Each leg of our quadcopter is a pair of plates, one on each side of a 10 mm wide arm, meeting at a foot. Design the plate for one side; its partner is the opposite hand.

Measure out from the aircraft's centre and up from the floor. The arm's flat side runs from 157 to 177 mm up. Two M3 bolts cross it at 105 and 120 mm out, 168 mm up. The foot's M3 bolt is at 136.5 mm out and 7 mm up. There the plate's inner face must lie 1.2 mm from the arm's middle plane, against 5 mm at the arm. Beside the arm, a cable tie and a motor plate leave room from 94.5 to 128.5 mm out.

In a 3 g landing one leg may take 38 N, so count on 19 N for this plate. Floors are stony. We need 80 a year.

Going in by 3.8 mm over the leg's length takes a bend of only 1.5 degrees. I put it 153 mm up, just under the arm, so the top lies flat against the arm's side.

The plate is 2 mm 7075-T6, laser-cut and bent round an 8 mm inside radius. Both hands come from one flat blank, bent opposite ways, so there is one cutting file.

Thin plates fail by buckling. As a pinned strut 161 mm long and 9.6 mm wide, its narrowest, it holds π² x 71,700 x 6.4 / 161² = about 175 N, against 19 N.

The top spans 95 to 127 mm out, which fills the free space and gives both bolts good edges. Below, the leg tapers towards the foot, where the bending from a vertical load is least. The foot is a 14 mm disc round its bolt, so it has no corner to catch on stones.

The model, in CadQuery:

```python
"""Mirrored leg plate."""

import math
import cadquery as cq

PLATE, FRAME_T = 2, 1.5
M3_CLOSE = 3.2
TRAY_Z = 93.5
TRAY_POST_L = 60
ARM_W = 10
ARM_H = 20
LOWER_Z = TRAY_Z + PLATE + TRAY_POST_L
ARM_Z = LOWER_Z + FRAME_T
UPPER_Z = ARM_Z + ARM_H
LEG_BOLT_R, LEG_BOLT_Z = (105, 120), 168
FOOT_R, FOOT_D = 136.5, 14
FOOT_Z = FOOT_D / 2
LEG_BEND_Z, LEG_BEND_R, LEG_LEAN = 153, 8, 1.5
LEG_TOP = 175.5
LEG_OUTLINE = [(132, 7, 0), (112, 104, 150), (104, 150, 12), (95, 158, 4), (95, LEG_TOP, 3), (127, LEG_TOP, 3), (127, 157, 40), (123.5, 119, 100), (141.5, 7, 0)]


def rounded_polygon(corners):
    """A sketch through corners (x, y, radius)."""
    points = [c[:2] for c in corners]
    shape = cq.Sketch().polygon([*points, points[0]])
    for x, y, radius in corners:
        if radius:
            shape = shape.vertices(cq.selectors.NearestToPointSelector((x, y, 0))).fillet(radius).reset()
    return shape


def leg_gap(z):
    """From the arm's middle plane to a leg plate's inner face."""
    return ARM_W / 2 - max(LEG_BEND_Z - z, 0) * math.tan(math.radians(LEG_LEAN))


def leg_blank():
    """Upright prism of the leg's outline, with the foot's centre at the origin and the leg along +y."""
    outline = rounded_polygon([(r - FOOT_R, z - FOOT_Z, radius) for r, z, radius in LEG_OUTLINE])
    base = cq.Workplane("XY", origin=(0, 0, -ARM_W))
    foot = base.circle(FOOT_D / 2).extrude(2 * ARM_W)
    return (
        base.placeSketch(outline)
        .extrude(2 * ARM_W)
        .union(foot)
        .edges("|Z")
        .edges(cq.selectors.BoxSelector((-FOOT_D, 1, -ARM_W), (FOOT_D, FOOT_D / 2, ARM_W)))
        .fillet(3)
        .pushPoints([(0, 0), *[(r - FOOT_R, LEG_BOLT_Z - FOOT_Z) for r in LEG_BOLT_R]])
        .circle(M3_CLOSE / 2)
        .cutBlind(2 * ARM_W)
    )


def make_leg_plate():
    """Its top lies flat on the arm, at z = 0; below the bend it leans in toward -z."""
    inner = [(z - FOOT_Z, leg_gap(z) - ARM_W / 2) for z in (-FOOT_D, LEG_BEND_Z, UPPER_Z)]
    side = rounded_polygon([*[(y, z, r) for (y, z), r in zip(inner, (0, LEG_BEND_R, 0))], *[(y, z + PLATE, r) for (y, z), r in zip(inner[::-1], (0, LEG_BEND_R + PLATE, 0))]])
    return (
        cq.Workplane("YZ", origin=(-FOOT_R, 0, 0))
        .placeSketch(side)
        .extrude(2 * FOOT_R)
        .intersect(leg_blank())
    )


plate = make_leg_plate()

result = plate.mirror("XY")
```
